A robot's shoulder motor drives its reducer through a sliding bronze cross. Your part carries the drive from the cross to the reducer's input, at up to 4,000 rpm and 7 N m.

Measure depth from the reducer's input end. That face is Ø54, with six M4 threads on Ø45, 4.5 mm deep, round a Ø36 bore. A cover lies 11 mm outside it. The cross, Ø33 × 8, floats in the bore at depths of 47.2 to 55.2, with 0.3 mm of play at each end. It has four slots 8.03 wide, open to the rim, with straight flanks from 8.2 mm off the axis outward. The motor's hub fills two opposite slots; the other two are yours. The hub's face is at depth 55.5.

If the cross breaks, the motor's brake must still hold the arm. Yearly need: 300.

The part is a flanged tube with two driving dogs. I turn it from C45, which slides well on greased bronze, and mill the dogs afterwards.

The flange is Ø54 × 4, with six Ø4.5 holes. With M4 heads on it, it takes 8 of the 11 mm under the cover. A Ø35.96 pilot, 8 mm long, centres it in the bore; beyond that the body narrows to Ø32 and runs clear.

The body ends at depth 46.9, 0.3 mm from the cross. Two dogs, 8 mm wide and 8 mm long, reach right through the cross to 54.9, 0.6 mm short of the hub. They stand in one plane with the hub's dogs, so without the cross steel meets steel and the brake still holds.

The Ø19 bore starts the dogs' flanks 8.6 mm from the axis, clear of the slots' rounded ends. Each dog carries about 290 N, some 6 MPa on its flank.

CAD program (CadQuery, mm):

```python
"""J2 quill."""

import cadquery as cq

LEAD = 0.5  # lead-in chamfer
PLAY = 0.04
RECESS = 3  # a reducer's output stands this deep in its link
CLEAR = {3: 3.4, 4: 4.5, 5: 5.5, 6: 6.6}
UNIT_32 = dict(out_z=25, bore=36, in_d=54, in_pcd=45, in_screw=4, in_z=39.5)
MOTOR_750 = dict(shaft=19, shaft_l=35)
INNER_HALF = 50
OLDHAM = dict(thick=8, tenon=8)  # a coupling's cross and the width of its dogs
SHOULDER = dict(unit=UNIT_32, motor=MOTOR_750, plate_z=21, quill_d=32, oldham=OLDHAM)
QUILL_FLANGE = 4
END_FLOAT = 0.3


def tenon(joint, face):
    """The cutter that leaves two dogs along x, which stand down from the height of that face."""
    half, high, r = joint["oldham"]["tenon"] / 2, joint["oldham"]["thick"], joint["quill_d"]
    flank = [(half, face), (r, face), (r, face - high - 1), (half - LEAD - 1, face - high - 1), (half, face - high + LEAD)]
    side = cq.Workplane("YZ").polyline(flank).close().extrude(r, both=True)
    return side.mirror("XZ", union=True)


def input_end(joint):
    """Height of the reducer's input end, where the quill's flange bears."""
    return INNER_HALF - RECESS + joint["unit"]["out_z"] + joint["unit"]["in_z"]


def quill_end(joint):
    """Height of the quill's inner face; z = 0 is its flange's seat."""
    return joint["plate_z"] + joint["motor"]["shaft_l"] + joint["oldham"]["thick"] + 2 * END_FLOAT - input_end(joint)


def quill_profile(joint):
    end, pilot = quill_end(joint) - joint["oldham"]["thick"], (joint["unit"]["bore"] - PLAY) / 2
    body, hole = joint["quill_d"] / 2, joint["motor"]["shaft"] / 2
    flange = joint["unit"]["in_d"] / 2
    return [
        (hole, QUILL_FLANGE),
        (flange - LEAD, QUILL_FLANGE),
        (flange, QUILL_FLANGE - LEAD),
        (flange, 0.3),
        (flange - 0.3, 0),
        (pilot, 0),
        (pilot, -8),
        (body, -12),
        (body, end + LEAD),
        (body - LEAD, end),
        (hole, end),
    ]


def quill_holes(joint):
    return (
        cq.Workplane("XY")
        .polarArray(joint["unit"]["in_pcd"] / 2, 0, 360, 6)
        .circle(CLEAR[joint["unit"]["in_screw"]] / 2)
        .extrude(QUILL_FLANGE)
    )


joint = SHOULDER

shaft = (
    cq.Workplane("XZ")
    .polyline(quill_profile(joint))
    .close()
    .revolve(360, (0, 0, 0), (0, 1, 0))
    .cut(tenon(joint, quill_end(joint)))
    .cut(quill_holes(joint))
)

result = shaft
```
